Each limb of a transformer core is a stepped stack of thin steel sheets with a steel tie plate on its front and rear. Bands hold sheets and plates together before the coils are lowered over them, and stay on in service.

Section to be held, symmetrical about both axes, as corners (x, y) from the limb's centre:
- Sheets, in seven packets: (72.5, 74), (67.5, 87), (62.5, 96), (55, 106), (47.5, 113), (37.5, 120), (25, 126).
- Insulating strip under the tie plate: (30, 128).
- Tie plate: (20, 134).

Further requirements:
- Places: 65 and 195 mm above and below the limb's mid-height.
- Room: packers stand 73.8 mm from the centre on both flanks; four more, near the corners (47.5, 113), are dressed to fit. The coil's bore is flat at y = 139 on one side.
- The limb carries alternating flux, 9.6 V in any turn round it.
- The winding outside reaches 140 °C.
- 3600 a year, twelve per transformer.

A band round a limb is a turn round the flux. In steel it would be a shorted turn at 9.6 V, so it has to be an insulator. I wind resin-rich glass tape tightly on the standing limb and cure it there. It needs no buckle, and it takes up the real size of each stack.

The tape runs straight from corner to corner. It bears on the five wider packets, on the edges of the insulating strip and on the tie plate, so one band draws all of them inward. The two narrowest packets lie under that line and are held by the strip and the plate.

The build is 1 mm. On the flanks this brings the band to 73.5 mm from the centre, 0.3 mm short of the packers. Over the tie plate it reaches 135 mm, 4 mm inside the flat of the coil's bore. The band is 25 mm wide.

CAD program (CadQuery, mm):

```python
"""Limb band. Glass tape, drawn tight over the steps' corners and the tie plates."""

import cadquery as cq

CORE_STEPS = [(145, 74), (135, 87), (125, 96), (110, 106), (95, 113), (75, 120), (50, 126)]  # sheet width, half depth of the stack
CORE_Y = CORE_STEPS[-1][1]
TIE_W, STRIP_W = 40, 60
TIE_T = 6
STRIP_T = 2
BAND_W = 25
BAND_T = 1
CLAMP_Y = CORE_Y + STRIP_T + TIE_T

quarter = [(w / 2, y) for w, y in CORE_STEPS[:5]] + [(STRIP_W / 2, CORE_Y + STRIP_T), (TIE_W / 2, CLAMP_Y)]
half = quarter + [(-x, y) for x, y in quarter[::-1]]
outline = half + [(-x, -y) for x, y in half]

limb = cq.Workplane("XY").polyline(outline).close().extrude(BAND_W / 2, both=True)
result = (
    cq.Workplane("XY")
    .polyline(outline)
    .close()
    .offset2D(BAND_T)
    .extrude(BAND_W / 2, both=True)
    .cut(limb)
)
```
